Two cameras look straight down from a bar under a cell's roof, and each needs a mount that can be adjusted by ±20 mm in both horizontal directions. That makes 120 mounts a year.

The camera is 29 x 29 x 60 mm and weighs 130 g. The lower end of its body sits 81 mm below the bar's underside, and the lens projects below that. Two M3 threads in its back face lie one above the other, 43 and 63 mm below the bar.

The bar is 20 mm wide. For each mount it has two M5 threads in its underside, on its centreline. At the middle setting they are 31 and 41 mm in front of the camera's back face, and in line with the camera's middle.

The two mounts face each other. With both cameras at the middle setting, the cameras' back faces are 151 mm apart, and your mount may reach 75 mm forward from the camera's back face; the next mount begins beyond. The robot below shakes the cell slightly.

The camera needs a horizontal face on the bar and a vertical one at its back, so one fold in 3 mm aluminium sheet does the job. The blank is laser-cut with all its slots, and the piece is powder-coated.

Each direction of travel gets its own face. The foot has one slot along the bar, 5.5 mm wide and 50 mm between its end centres: the screws' 10 mm spacing plus 40 mm of travel. One slot for both screws also keeps the bracket square to the bar, to within 3°. The leaf has two level slots for the M3 screws, 3.4 mm wide with 40 mm of travel, 43 and 63 mm below the bar. Their 0.4 mm of play lets the camera lean by up to 11°, so its lower end must be lined up with the leaf's lower edge before the screws are tightened.

The leaf is 76 mm wide at the fold, where it bends most, and tapers to 44 mm at its lower end. At the lower slot it still leaves over 6 mm beside the slot's ends. The foot reaches 71 mm forward from the camera's back. Face to face, the mounts would have only 151 - 2 x 71 = 9 mm between their feet at the middle setting, so a camera couldn't move its full 20 mm toward the other unless that one first moved 11 mm away. A shorter foot doesn't cure that: the two travels together need 40 mm between the feet, so each foot could reach only 55.5 mm, and the slot alone ends 41 + 20 + 2.75 = 63.75 mm forward.

The mounts are therefore turned back to back, with the cameras where they are. The bar's designer is asked to drill each pair of M5 threads 43 mm further out. That puts them 31 and 41 mm in front of the camera's back face again, so the bracket is the same either way round. The leaves are then 151 - 2 x (29 + 3) = 87 mm apart, and still 47 mm with both cameras moved 20 mm toward each other. Each camera turns with its mount, so its picture has to be turned by 180° in the software. The model below draws only the bracket.

The model, in build123d:

```python
"""Camera bracket."""

import math
from functools import cache
from build123d import *

CLEAR = {3: 3.4, 4: 4.5, 5: 5.5, 6: 6.6, 8: 9, 16: 17.5}
GUARD_Z1 = 1790
SKIN = 2
CAMERA_BEAM_H = 40
CAMERA_BEAM_Z = GUARD_Z1 - SKIN - CAMERA_BEAM_H
CAMERA_Z = 1667
CAMERA_ADJUST = 20
BRACKET_T, BRACKET_W, BRACKET_FOOT, BRACKET_SCREWS, CAMERA_SCREW_Z = 3, 76, 74, (34, 44), (18, 38)
Z = Vector(0, 0, 1)
CUT = Mode.SUBTRACT
ORIGIN = [(0, 0)]


def pad(length, width, z0, z1, points=ORIGIN, r=0, plane=Plane.XY, mode=Mode.ADD, taper=0):
    """Rectangles round the points, extruded from z0 to z1."""
    with BuildSketch(plane.offset(z0)) as outline:
        with Locations(*points):
            RectangleRounded(length, width, r) if r else Rectangle(length, width)
    extrude(outline.sketch, abs(z1 - z0), dir=plane.z_dir * math.copysign(1, z1 - z0), mode=mode, taper=taper)


def block(x0, x1, y0, y1, z0, z1, r=0, mode=Mode.ADD):
    pad(x1 - x0, y1 - y0, z0, z1, [((x0 + x1) / 2, (y0 + y1) / 2)], r, mode=mode)


def slots(length, width, z0, z1, points, angle=0, plane=Plane.XY):
    with BuildSketch(plane.offset(z0)) as outline:
        with Locations(*points):
            SlotCenterToCenter(length, width, angle)
    extrude(outline.sketch, z1 - z0, dir=plane.z_dir, mode=CUT)


def outline(points, plane=Plane.XY):
    """A closed sketch; a point's third number rounds that corner."""
    with BuildSketch(plane) as sketch:
        Polygon(*[p[:2] for p in points], align=None)
        for x, y, r in (p for p in points if len(p) > 2):
            fillet(sketch.vertices().sort_by_distance((x, y, 0))[0], r)
    return sketch.sketch


def prism(points, z0, z1, plane=Plane.XY, mode=Mode.ADD):
    extrude(outline(points, plane.offset(z0)), z1 - z0, dir=plane.z_dir, mode=mode)


def flange(start, end, height, t, radius=None, angle=90):
    """Folds a sheet of thickness t up along its edge from start to end (metal on the left); height is taken over the outside."""
    radius, along = radius or t, Vector(*end) - Vector(*start)
    out = along.normalized().cross(Z)
    leg, a = height - radius - t, math.radians(angle)
    on = lambda r, b, run=0: (r * math.sin(b) + run * math.cos(b), radius + t - r * math.cos(b) + run * math.sin(b))
    with BuildSketch(Plane(Vector(*start), out, out.cross(Z))) as section:
        with BuildLine():
            ThreePointArc(on(radius + t, 0), on(radius + t, a / 2), on(radius + t, a))
            Polyline(on(radius + t, a), on(radius + t, a, leg), on(radius, a, leg), on(radius, a))
            ThreePointArc(on(radius, a), on(radius, a / 2), on(radius, 0))
            Line(on(radius, 0), on(radius + t, 0))
        make_face()
    extrude(section.sketch, along.length, dir=along.normalized())


@cache
def make_camera_bracket():
    """Drawn upside down: z runs down from the bar's underside, and y forward from the leaf's back, so the camera's back face is at y = 3.
    The slots give the camera its travel in both directions."""
    drop = CAMERA_BEAM_Z - CAMERA_Z
    with BuildPart() as bracket:
        block(-BRACKET_W / 2, BRACKET_W / 2, 2 * BRACKET_T, BRACKET_FOOT, 0, BRACKET_T)
        flange((-BRACKET_W / 2, 2 * BRACKET_T), (BRACKET_W / 2, 2 * BRACKET_T), drop, BRACKET_T)
        for u in (-1, 1):
            prism([(u * BRACKET_W / 2, drop - 45), (u * BRACKET_W / 2, drop), (u * (BRACKET_W / 2 - 16), drop)], -BRACKET_T, 0, Plane.XZ, CUT)
        slots(2 * CAMERA_ADJUST + BRACKET_SCREWS[1] - BRACKET_SCREWS[0], CLEAR[5], 0, BRACKET_T, [(0, sum(BRACKET_SCREWS) / 2)], 90)
        slots(2 * CAMERA_ADJUST, CLEAR[3], -BRACKET_T, 0, [(0, drop - z) for z in CAMERA_SCREW_Z], plane=Plane.XZ)
    return bracket.part


result = make_camera_bracket()
```
